A 3 mm plastic wall, 228 mm long, keeps rain in a drone's battery bay away from its busbars. The wall's top edge stops 2.8 mm short of the roof plate, and this part closes that gap. Two tabs on the wall, each 16 mm long and centred 58 mm from its middle, go on up through slots in the roof, 3.4 mm by 16.8 mm, where water can get in. That water must drain to the bay side. The roof is lowered onto the wall and lifted off again for repairs. The works needs 180 a year.

The gap has to close under the roof's own screws, so the seal must be soft. I use closed-cell EPDM foam, which doesn't soak up water, 4 mm thick. The wall's edge presses it to 2.8 mm, a squeeze of 30 %.

The strip is 228 mm long and 10 mm wide and sticks to the roof, so it lifts off with it. Its outer edge lines up with the wall's bay face. The wall then presses on the outer 3 mm, and 7 mm lies toward the dry side.

At each tab a notch 2 mm deep and 16 mm long lets the tab through. The notches open to the bay, so water that comes down a slot on the tab's bay face runs off there. The tab's dry face needs a seal. With a notch just as deep as the tab is thick, 3 mm, nothing would press the foam on the tab, and water from the slot's 0.2 mm gap there could creep down to the busbars' side. At 2 mm the foam presses on the tab by 1 mm, and still by 0.8 mm if the tab stands hard against the slot's bay edge. The outline is flat and is simply cut from sheet.

The model, in build123d:

```python
"""Bay seal. Sticks under the top plate and presses on a bay wall. Its notches open to the bay, so that rain from the tabs' slots runs off there; they are shallower than the tabs, so that the foam presses on the tabs' dry faces."""

from build123d import *

BAY_WALL_T = 3
BAY_WALL_L = 228
BAY_TAB_AT = (-58, 58)
BAY_TAB_W = 16
BAY_SEAL_W = 10
BAY_SEAL_T = 4
BAY_SEAL_PRESS = 1  # of the foam on a tab's dry face

with BuildPart() as seal:
    with BuildSketch():
        Rectangle(BAY_SEAL_W, BAY_WALL_L, align=(Align.MAX, Align.CENTER))
        with Locations(*[(0, s) for s in BAY_TAB_AT]):
            Rectangle(2 * (BAY_WALL_T - BAY_SEAL_PRESS), BAY_TAB_W, mode=Mode.SUBTRACT)
    extrude(amount=BAY_SEAL_T)

result = seal.part
```
